Fixed to the 2 mm knurled shaft of a small DC motor, this worm turns at 6,000 rpm and drives a brass wheel 28 times slower, which must not drive it back at a friction of 0.08. The wheel has 28 teeth, module 0.4, right-hand at 4.6°, 12 mm across the tips; its axis crosses at 90°, 8.12 mm away and 3.4 mm from the shaft's tip. Motor and worm enter the gearbox together through a 6.5 mm hole, and the motor's nose begins 11.1 mm from the tip. The mesh pushes along the shaft with up to 44 N, in grease. Each motor takes one, so 100,000 a year.

A ratio of 28 on 28 teeth means a single start. The wheel's pitch radius is 5.62 mm, which leaves the worm a pitch diameter of 5 mm and a lead angle of 4.6°. With 20° flanks it locks above a friction of 0.075, just under the 0.08 allowed. At 5.8 mm outside it passes the 6.5 mm hole.

The wheel's tips reach into the worm over about 6 mm, so the thread is 6.8 mm long and centred on the wheel. Behind it a plain hub, 3.6 mm across and 2.2 mm long, lengthens the seat on the shaft to 9 mm and ends 2.1 mm short of the motor. The hub is smaller than the 4 mm thread root, so the threading tool runs out freely.

I turn it from C45 and chase the thread in the same holding as the bore, because runout at 6,000 rpm would be heard. Chamfers of 0.3 mm lead the shaft in.

The model, in build123d:

```python
"""Worm. One start, right-hand; the groove crosses +x at the middle of the thread."""

import math
from build123d import *

lead_in = 0.3
pressure_angle = 20
backlash = 0.03
worm_module, worm_pitch_d = 0.4, 5
worm_lead = math.pi * worm_module
worm_d, worm_root_d = worm_pitch_d + 2 * worm_module, worm_pitch_d - 2.5 * worm_module
worm_root_land = worm_lead / 2 + backlash - 2.5 * worm_module * math.tan(math.radians(pressure_angle))
worm_length, worm_hub_d, worm_hub_length = 6.8, 3.6, 2.2
rotor_shaft_d = 2


def slope(degrees):
    return math.tan(math.radians(degrees))


def half_section(points):
    """A turned outline of (radius, z) points, to revolve about z."""
    with BuildSketch(Plane.XZ) as section:
        with BuildLine():
            Polyline(*points, close=True)
        make_face()
    return section.sketch


def helical_groove(root_d, land, angle, lead, outer_d):
    """One right-hand turn of a thread's groove, starting on +x at z = 0."""
    inner, outer = root_d / 2, outer_d / 2 + 0.05
    mouth = land / 2 + (outer - inner) * slope(angle / 2)
    section = half_section([(inner, -land / 2), (outer, -mouth), (outer, mouth), (inner, land / 2)])
    with BuildPart() as groove:
        with BuildLine() as path:
            Helix(lead, lead, inner)
        sweep(section, path.line, is_frenet=True)
    return groove.part


def ring_outline(bore, steps, mouths, edge):
    """A bored blank from z = 0: steps are (diameter, top), mouths the bore's chamfers below and above."""
    points, low = [(bore / 2 + mouths[0], 0)], 0
    for k, (d, high) in enumerate(steps):
        r = d / 2
        points += [(r - edge, low), (r, low + edge)] if k == 0 or steps[k - 1][0] < d else [(r, low)]
        points += [(r, high - edge), (r - edge, high)] if k == len(steps) - 1 or steps[k + 1][0] < d else [(r, high)]
        low = high
    return points + [(bore / 2 + mouths[1], low), (bore / 2, low - mouths[1]), (bore / 2, mouths[0])]


worm_steps = [(worm_d, worm_length), (worm_hub_d, worm_length + worm_hub_length)]

groove = helical_groove(worm_root_d, worm_root_land, 2 * pressure_angle, worm_lead, worm_d)
with BuildPart() as worm:
    revolve(half_section(ring_outline(rotor_shaft_d, worm_steps, (lead_in, lead_in), lead_in)), Axis.Z)
    for turn in range(-4, 4):
        with Locations((0, 0, worm_length / 2 + turn * worm_lead)):
            add(groove, mode=Mode.SUBTRACT)

result = worm.part
```
